- Job: closes the deck of a transporter between its last two axles. People walk on it; the payload rests elsewhere.
- Datum: the middle of the bay, on the vehicle's centreline.
- Two cross beams, centred 347.5 mm ahead and behind, with flanges 120 mm wide. The neighbouring deck plates take the other half of each flange.
- Side rails: their flanges' edges are at ±1,700 mm, and their tops are 5 mm above the cross beams. The deck must be level with them.
- Two lifting posts, 60 mm square, rise flush through the deck at ±680 mm on the bay's middle line.
- Load: 1.5 kN from one foot, anywhere.
- Must be sealed all round against drips.
- Four needed a year.

The side rails stand 5 mm above the cross beams, so a 5 mm plate gives a level deck with no packing. I check that it is enough. Between flanges it spans 575, and a strip 500 wide under 1.5 kN sees about 100 MPa even if its edges were free. S355 carries that easily, and the welded edges stiffen it.

The plate is 3,398 x 694. That leaves 1 mm to each rail and half a millimetre to the middle of each cross beam, enough to drop it in and weld the seams.

The openings for the posts are 64 x 62 and sit 1 mm rearward. The plate is pushed up against the posts' front faces, and the 2 mm gap on the other three sides is filled by the seal weld. Laser cutting makes outline and openings in one pass.

The model, in OpenSCAD:

```openscad
// Rear deck.

$fn = 96;

WIDTH = 3600;
LENGTH = 14000;
FIRST_AXLE = 3500;
AXLE_PITCH = 3000;
SKIN = 5;
FRAME_Y = 245;
WELL = 500;  // from a steering axis to its cross beams
BAY = AXLE_PITCH - 2 * WELL;
FLANGE_W = 120;
END_CROSS_Y = FRAME_Y + FLANGE_W / 2;
AXLE_YS = [
    FIRST_AXLE,
    FIRST_AXLE + AXLE_PITCH,
    FIRST_AXLE + 2 * AXLE_PITCH + BAY,
    LENGTH - END_CROSS_Y - WELL
];
BEAM_W = 200;
BEAM_X = 550;
HOIST_BAR = 60;
HOIST_X = BEAM_X + (BEAM_W + HOIST_BAR) / 2;
HOIST_GAP = 2;
RAIL_FLANGE = 100;
DECK_W = WIDTH - 2 * RAIL_FLANGE - 2;
REAR_DECK = AXLE_YS[3] - AXLE_YS[2] - 2 * WELL;

// The plate is pushed up to the posts' front faces; the seal weld fills the gap on the other three sides.
module hoist_openings(y) {
    for (x = [-HOIST_X, HOIST_X])
        translate([x, y + HOIST_GAP / 2])
            square([HOIST_BAR + 2 * HOIST_GAP, HOIST_BAR + HOIST_GAP], center = true);
}

linear_extrude(height = SKIN)
    difference() {
        square([DECK_W, REAR_DECK - 1], center = true);
        hoist_openings(0);
    }
```
